The vision computer in a drone's nose gives off 15 W and needs cooling from below. Its underside is 58 mm long by 68 mm wide, with four M3 screws coming down through it on 48 x 32 mm about its middle, reaching 7 mm beyond. A 40 mm fan, 10 mm thick, has to hang under the cooler on the same centre and blow up into it; its holes are on a 32 mm square, and two diagonal screws are enough. From the computer down to the nose floor there are 42 mm for cooler, fan and air inlet. A crossbeam runs across 3 mm behind the computer, from the level of its underside to 37 mm below. The air is dusty and sometimes damp. We make 300 aircraft a year, with one of these in each.

Straight fins let the fan's air turn and leave at both ends, and they give a constant section. I extrude it in 6063-T6, saw it to 56 mm and drill it, which saves milling ten deep slots in every piece. A year's need is only 17 m of bar, so the die has to earn its price in saved milling.

The section is 72 mm wide and 15 mm high: a 3 mm base with nine fins of 1.5 mm. With the 10 mm fan it takes 25 of the 42 mm and leaves 17 mm for the inlet.

Both screw patterns have their holes 16 mm from the centreline. Two ribs 6 mm wide stand there and take all six M3 threads, so no screw cuts a fin. The ribs also keep the fan's air in the middle channels. The outer fins cool mainly by natural convection, which is the weak side of this layout. The rear end is weak too: the crossbeam stands 4 mm behind it, so the air there has to turn down through the 13 mm between fan and crossbeam, and the fan can draw some of it in again. The surface is anodised against damp.

CAD program (CadQuery, mm):

```python
"""Heat sink."""

import cadquery as cq

BOTH = (-1, 1)
SINK = (56, 72, 15)
SINK_BASE = 3
SINK_FIN = 1.5
SINK_RIB = 6
SINK_FINS = (0, 6.5, 24.5, 30, 35.25)
FAN_HOLES = 32
COMPUTER_HOLES = 48


def corners(size):
    return [(i * size[0] / 2, j * size[1] / 2) for i in BOTH for j in BOTH]


def heat_sink_fins(positions, wide):
    return (
        cq.Workplane("YZ")
        .pushPoints([(y, -SINK[2] / 2) for y in positions])
        .rect(wide, SINK[2])
        .extrude(SINK[0] / 2, both=True)
    )


FAN_POINTS = [(k * FAN_HOLES / 2, k * FAN_HOLES / 2) for k in BOTH]

fins = sorted({side * y for y in SINK_FINS for side in BOTH})
ribs = [side * FAN_HOLES / 2 for side in BOTH]

sink = (
    cq.Workplane("XY")
    .rect(SINK[0], SINK[1])
    .extrude(-SINK_BASE)
    .union(heat_sink_fins(fins, SINK_FIN))
    .union(heat_sink_fins(ribs, SINK_RIB))
    .faces(">Z")
    .workplane(origin=(0, 0, 0))
    .pushPoints(corners((COMPUTER_HOLES, FAN_HOLES)) + FAN_POINTS)
    .hole(3)
)

result = sink
```
